The boom's swing bracket turns on two short kingpins, one above the other, and needs an arm reaching to each. Datum is the kingpin axis. The bracket's two side plates have inner faces 190 mm apart and end 135 mm from the axis; from 38 mm above the upper arm's underside their ends round back, by 8 mm at its top. At the upper arm a 150 mm hub lies across the bracket, its near surface 170 mm from the axis, and should be tied in. Each arm carries a pressed bush, 95 mm outside, with a 130 mm flange 4.5 mm thick below. The lower arm runs in a gap of 85 mm, together with that flange, a 138 mm washer 4 mm thick on top, and 0.5 mm of play. On the side away from the bracket, a wall stands 250 mm from the axis. The load is 210 kN horizontally and up to 30 kN of weight. Eighty a year, the same piece at both levels.

The gap leaves 85 - 4.5 - 4 - 0.5 = 76 mm between running faces. Welding will pull the arm out of true, so I start from 80 mm S355 plate and spot-face 2 mm from each side afterwards, over 140 mm so that the washer lies flat. The 95 mm bush seat is bored in the same setting, in line with its fellow.

The plate is flame-cut. Round the pin its radius is 105 mm, leaving 57.5 mm on each side of the bore: 210,000 / (2 x 57.5 x 76) = 24 MPa. The thickness comes from the bush's length, not from stress.

At the root the plate narrows to 189.8 mm and slides between the side plates as far as 170 mm, where the upper one meets the hub. A flame-cut edge this thick is only true to a millimetre or two, so the fitter dresses it until the plate goes in; a gap of up to 1.5 mm is welded shut. Shoulders 220 mm wide stop 2 mm short of the side plates' ends, which leaves a root gap for the weld. On the upper arm the gap widens to 10 mm at the top, where the plates round back; the arm's own root lies behind it and backs the weld.

The part in CadQuery (millimetres):

```python
"""Tongue."""

import math
import cadquery as cq

BOOM_FOOT = (-245, 868)
ROOT_GAP = 2
WELD_GAP = 0.1
HUB_D = 150
BUSH_D = 95
SPOT_FACE = 140
PROUD = 2
TONGUE_R = 105
TONGUE_T = 80
BRACKET_Y = 125
BRACKET_T = 30
BRACKET_X = (-410, -135)
TONGUE_SHOULDER = 110
TONGUE_ROOT = BOOM_FOOT[0] + HUB_D / 2  # the upper tongue is welded to the hub of the boom's foot all across
BETWEEN = 2 * (BRACKET_Y - BRACKET_T - WELD_GAP)


def make_tongue():
    shoulder = BRACKET_X[1] + ROOT_GAP

    # where the lower flank runs into the round
    angle = math.atan2(-TONGUE_SHOULDER, shoulder) + math.acos(TONGUE_R / math.hypot(shoulder, TONGUE_SHOULDER))
    x, y = TONGUE_R * math.cos(angle), TONGUE_R * math.sin(angle)

    tongue = (
        cq.Workplane("XY")
        .moveTo(TONGUE_ROOT, -BETWEEN / 2)
        .lineTo(shoulder, -BETWEEN / 2)
        .lineTo(shoulder, -TONGUE_SHOULDER)
        .lineTo(x, y)
        .threePointArc((TONGUE_R, 0), (x, -y))
        .lineTo(shoulder, TONGUE_SHOULDER)
        .lineTo(shoulder, BETWEEN / 2)
        .lineTo(TONGUE_ROOT, BETWEEN / 2)
        .close()
        .extrude(TONGUE_T)
    )

    # bore for the bush, with a spot face on each side
    spot_face = cq.Workplane("XY").circle(SPOT_FACE / 2).extrude(PROUD)
    return (
        tongue.cut(spot_face)
        .cut(spot_face.translate((0, 0, TONGUE_T - PROUD)))
        .cut(cq.Workplane("XY").circle(BUSH_D / 2).extrude(TONGUE_T))
        .edges(cq.selectors.RadiusNthSelector(0))
        .chamfer(1)
    )


result = make_tongue()
```
